Please design the front half of the right-hand telescoping rail that carries a UPS in a 19-inch rack.

Datum: x outward from a plane 11 mm inboard of the rack's hole column, y back from the front post, z up from 5.4 mm below the lower screw.

- **Post:** two M6 screws at x 11, z 5.4 and 37.2.
- **UPS:** its side runs at x -1.55, its underside no higher than z 1.9. It is 440 mm deep and puts 294 N on this part. Under load, nothing may hang below z -1.9.
- **Rear half:** a bar with round hemmed edges, x 1.75 to 8.15, z 8.15 to 40.85. You guide it on all sides over 220 mm of travel. Its spring rubs at x 1.6, z 20.5 to 28.5. Fully out, it presses down with 115 N at y 253 and up with 219 N at y 465.
- **Stops:** shut, its shoulder is at y 465 (z above 38). A tooth (x 6.5 to 8.1, z 25 to 29) must be caught at y 450.

Dry indoor use; 30,000 a year.

One strip of sheet has to be shelf, beam and guide. I use 1.6 mm galvanised steel DX51D+Z from a progressive die, which 30,000 a year pays for.

The bottom edge turns inward as a 22.4 mm ledge with its top at z 1.6. Since that uses up the edge, the bar's floor comes from the web: five 30 mm hooks folded outward from windows. The windows stop at z 20.5, so the spring rubs on whole sheet.

The top edge turns outward as a lip, which stiffens the web above the windows. From y 335 to 465 it curls down round the bar's upper hem. The rear end of this top hook meets the shoulder, and a finger from y 450 catches the tooth. The hook leaves the die flat and is closed in a press once the bar lies under it, leaving 0.15 mm of play on each side.

Plain sheet is too thin for M6, so the flange holes are extruded into collars with 2.6 turns of thread.

CAD program (CadQuery, mm):

```python
"""Right front section."""

from math import pi
import cadquery as cq

T = 1.6
R = 1.6  # inside bend radius
BEND = R + T  # outside bend radius
RELIEF = 2  # width of the slots beside a hook
RUN_OUT = 6  # long bends end on a slant of this length, which leaves no notch in the web
CORNER, SMALL_CORNER = 2.5, 1.5
WIDTH = 41.4
HEIGHT = 42.6
PLAY = 0.15  # on each side of the rear section, sized by the press that closes the top hook
FLANGE, FLANGE_HEIGHT = 19, 41.6
HOLE_X, HOLE_PITCH, THREAD = 11, 31.75, 6  # hole columns 465.1 apart leave 443.1 between the webs, for cases to 440
HOLE_Z = [(HEIGHT - HOLE_PITCH) / 2, (HEIGHT + HOLE_PITCH) / 2]
TAPER_Y = 8  # from here the web's edges taper to where ledge and lip begin
COLLAR, MOUTH = 1.5, 0.5  # extruded and roll-tapped: 2.6 full turns, for screws tightened to 3 N m
FRONT_LENGTH = 465
LEDGE, LEDGE_Y = WIDTH - FLANGE, 30
LIP, LIP_Y = 11, 70
HOOK_LENGTH, HOOK_HEIGHT, WINDOW_Z = 30, 6.5, 20.5
HOOK_FIRST, HOOK_PITCH, HOOK_COUNT, END_HOOK = 84, 82, 4, 432
HOOK_Y = [HOOK_FIRST + n * HOOK_PITCH for n in range(HOOK_COUNT)] + [END_HOOK]
HOOK_ROOT = BEND + T
HOOK_Z = HOOK_ROOT + R  # underside of their floors
TOP_HOOK_Y, TOP_HOOK_Z = 335, 32
LIP_END = TOP_HOOK_Y - 2 * RUN_OUT - RELIEF
HEM_DEPTH = 12
REAR_X = T + PLAY
REAR_HIGH = HEIGHT - T - PLAY
HEM_X, HEM_EDGE = REAR_X + BEND, REAR_HIGH - HEM_DEPTH  # axis of the hems, and the edge of the upper one
CURL = BEND + PLAY  # inside radius of the top hook, which is closed round the upper hem
HOOK_X = HEM_X + CURL  # inner face of all hooks' legs
CURL_X = HEM_X + pi / 2 * (CURL + T / 2)
OPEN_X, FINGER_X = (CURL_X + REAR_HIGH - BEND - z for z in (TOP_HOOK_Z, HEM_EDGE))
FINGER_Y, FINGER_REACH = FRONT_LENGTH - 15, 4.5


def across(y):
    """The plane of the rail's cross-section at y; it faces the front."""
    return cq.Workplane("XZ", origin=(0, y, 0))


def folded(section, *corners, radius=R):
    """A section of folded sheet, from the corners of its middle line."""
    bend = radius + T / 2
    middle = [cq.Vector(*corner) for corner in corners]
    # Along one side of the sheet, and back along the other
    for path in (middle, middle[::-1]):
        ways = [(b - a).normalized() for a, b in zip(path, path[1:])]
        sides = [cq.Vector(-way.y, way.x) * (T / 2) for way in ways]
        start, end = path[0] + sides[0], path[-1] + sides[-1]
        section = section.moveTo(start.x, start.y) if path is middle else section.lineTo(start.x, start.y)
        for n, corner in enumerate(path[1:-1]):
            before = corner - ways[n] * bend + sides[n]
            after = corner + ways[n + 1] * bend + sides[n + 1]
            section = section.lineTo(before.x, before.y).tangentArcPoint((after.x, after.y), relative=False)
        section = section.lineTo(end.x, end.y)
    return section.close()


def run_out(length, radius=R):
    """A bend from +x round to -z, whose blank is cut on a slant: it grows from nothing at y = -length to a quarter turn at 0."""
    side = radius + 2 * T
    quarter = across(0).moveTo(-side / 2, -side / 2).rect(side, side).twistExtrude(length, 90)
    return (
        cq.Workplane("XY")
        .moveTo(radius + T / 2, -length / 2)
        .rect(T, length)
        .revolve(90, (0, 0, 0), (0, 1, 0))
        .cut(quarter)
    )


def post_flange(web_x, height):
    """The end of a web, turned outward and tapped for two rack screws; y = 0 bears on the post."""
    web = web_x + T / 2
    holes = [(HOLE_X, z) for z in HOLE_Z]
    return (
        folded(cq.Workplane("XY", origin=(0, 0, HEIGHT / 2)), (web, TAPER_Y), (web, T / 2), (FLANGE, T / 2))
        .extrude(height / 2, both=True)
        .edges("|Y").edges(">X").fillet(CORNER)
        .union(across(T).pushPoints(holes).circle((THREAD + T) / 2).extrude(-COLLAR))
        .cut(across(0).pushPoints(holes).circle(THREAD / 2).extrude(-(T + COLLAR)))
        .faces("<Y").edges(cq.selectors.RadiusNthSelector(-1)).fillet(MOUTH)
    )


closed = True

web, roof, leg = T / 2, HEIGHT - T / 2, HOOK_X + T / 2
low, high = (HEIGHT - FLANGE_HEIGHT) / 2, (HEIGHT + FLANGE_HEIGHT) / 2
top = cq.Workplane("XY", origin=(0, 0, HEIGHT))

# Front flange and web
front = post_flange(0, FLANGE_HEIGHT).union(
    cq.Workplane("YZ")
    .polyline([(TAPER_Y, low), (LEDGE_Y - RUN_OUT, BEND), (FRONT_LENGTH, BEND), (FRONT_LENGTH, HEIGHT - BEND),
               (LIP_Y - RUN_OUT, HEIGHT - BEND), (TAPER_Y, high)])
    .close()
    .extrude(T)
)

# Ledge, on which the UPS rests
ledge = (
    folded(across(LEDGE_Y), (-LEDGE, T / 2), (web, T / 2), (web, HOOK_ROOT))
    .extrude(LEDGE_Y - FRONT_LENGTH)
    .edges("|Z").edges("<X").fillet(CORNER)
)
front = front.union(ledge).union(run_out(RUN_OUT).translate((-R, LEDGE_Y, BEND)))

# Lip, cut back on a slant ahead of the top hook
front = front.union(
    folded(across(LIP_Y), (web, HEIGHT / 2), (web, roof), (HEM_X, roof)).extrude(LIP_Y - FRONT_LENGTH)
)
front = front.union(
    run_out(RUN_OUT).rotate((0, 0, 0), (0, 1, 0), 180).translate((BEND, LIP_Y, HEIGHT - BEND))
)
lip = (
    top.polyline([(HEM_X, LIP_Y), (LIP, LIP_Y), (LIP, LIP_END), (HEM_X, LIP_END + RUN_OUT)])
    .close()
    .extrude(-T)
    .edges("|Z").edges(">X").fillet(SMALL_CORNER)
)
front = front.union(lip)

# Top hook and its finger: closed once the rear section lies under it, or flat as stamped
if closed:
    hook = (
        folded(across(TOP_HOOK_Y), (BEND, roof), (leg, roof), (leg, TOP_HOOK_Z), radius=CURL)
        .extrude(TOP_HOOK_Y - FRONT_LENGTH)
        .edges("|X").edges("<Z").edges("<Y").fillet(SMALL_CORNER)
    )
    front = front.union(hook).union(
        run_out(RUN_OUT, CURL).rotate((0, 0, 0), (0, 1, 0), -90).translate((HEM_X, TOP_HOOK_Y, REAR_HIGH - BEND))
    )
    turn = HEM_EDGE - R - T / 2
    finger = (leg, TOP_HOOK_Z), (leg, turn), (HOOK_X - FINGER_REACH, turn)
else:
    flat = (
        top.polyline([(HEM_X, TOP_HOOK_Y - RUN_OUT), (CURL_X, TOP_HOOK_Y), (OPEN_X, TOP_HOOK_Y),
                      (OPEN_X, FRONT_LENGTH), (HEM_X, FRONT_LENGTH)])
        .close()
        .extrude(-T)
        .edges("|Z").edges(">X").edges("<Y").fillet(SMALL_CORNER)
    )
    front = front.union(flat)
    turn = FINGER_X + R + T / 2
    finger = (OPEN_X, roof), (turn, roof), (turn, HEIGHT - T - FINGER_REACH)
front = front.union(folded(across(FINGER_Y), *finger).extrude(FINGER_Y - FRONT_LENGTH))

# Windows, whose end slots run round the corner into the ledge
slot_y = [y + side * (HOOK_LENGTH + RELIEF) / 2 for y in HOOK_Y for side in (-1, 1)]
windows = (
    cq.Workplane("YZ")
    .pushPoints([(y, (HOOK_ROOT + WINDOW_Z) / 2) for y in HOOK_Y])
    .rect(HOOK_LENGTH + RELIEF, WINDOW_Z - HOOK_ROOT)
    .extrude(R, both=True)
)
slots = (
    cq.Workplane("YZ")
    .pushPoints([(y, 0) for y in slot_y])
    .slot2D(2 * WINDOW_Z, RELIEF, 90)
    .extrude(R, both=True)
)
slot_ends = cq.Workplane("XY").pushPoints([(-R, y) for y in slot_y]).circle(RELIEF / 2).extrude(T)
front = front.cut(windows).cut(slots).cut(slot_ends)

# Bottom hooks, folded out of the windows
floor, tip = HOOK_Z + T / 2, HOOK_Z + HOOK_HEIGHT
for y in HOOK_Y:
    front = front.union(
        folded(across(y), (web, BEND), (web, floor), (leg, floor), (leg, tip))
        .extrude(HOOK_LENGTH / 2, both=True)
        .edges("|X").edges(">Z").fillet(SMALL_CORNER)
    )

result = front
```
